Each wheel arm of a small indoor robot swings on a fixed steel pin, and a bearing is wanted for each end of the arm's pivot tube.

- The pin is ground to 9.525 mm and hardened.
- The tube is 93.5 mm long, 19.05 mm outside, with a reamed 14 mm bore right through.
- The tube sits midway between two fixed steel cheeks 100 mm apart. The bearings must also keep the arm from sliding sideways, with about 0.25 mm of play at each end.
- The motion is a slow swing of about 5 degrees either way.
- The radial load is up to 170 N on one bearing.
- Dust and mop water are about, and nobody will grease it.
- Robots built each year: 200, with two arms each, so 800 bearings.

Slow, small swings without grease suit a plain phosphor bronze bush on the hardened pin. It is turned, with seat, shoulder and bore cut in one chucking so that they run true to each other.

The gap between tube and cheek is 3.25 mm. A 3 mm flange, 19 mm across, fills it and leaves the 0.25 mm asked for. The bush is 16 mm long in all. Less its chamfers, 170 N presses with 170/(9.525 x 15) = 1.2 MPa, which is little for bronze.

A press fit would close the bore on the pin. The seat is therefore 13.96 mm, which leaves 0.04 mm for retaining compound in the 14 mm tube, and the bore keeps its 9.555 mm. Chamfers at both ends help the bush into the tube and the pin into the bush.

The model, in CadQuery:

```python
"""Pivot bush. Bonded in the tube, since a press would close its bore on the pin."""

import cadquery as cq

LEAD_IN = 0.5
PIVOT_D = 9.525
BUSH_D, BUSH_BORE, BUSH_L, BUSH_FLANGE, BUSH_PLAY = 14, PIVOT_D + 0.03, 16, (19, 3), 0.04


def lathed(*outline):
    """A round piece along z from its half section, as (diameter, z)."""
    return (
        cq.Workplane("XZ")
        .polyline([(d / 2, z) for d, z in outline])
        .close()
        .revolve(360, (0, 0), (0, 1))
    )


c, seat, (flange, thick) = LEAD_IN, BUSH_D - BUSH_PLAY, BUSH_FLANGE

result = lathed(
    (BUSH_BORE + 2 * c, 0),
    (seat - 2 * c, 0),
    (seat, c),
    (seat, BUSH_L - thick),
    (flange, BUSH_L - thick),
    (flange, BUSH_L - c),
    (flange - 2 * c, BUSH_L),
    (BUSH_BORE + 2 * c, BUSH_L),
    (BUSH_BORE, BUSH_L - c),
    (BUSH_BORE, c),
)
```
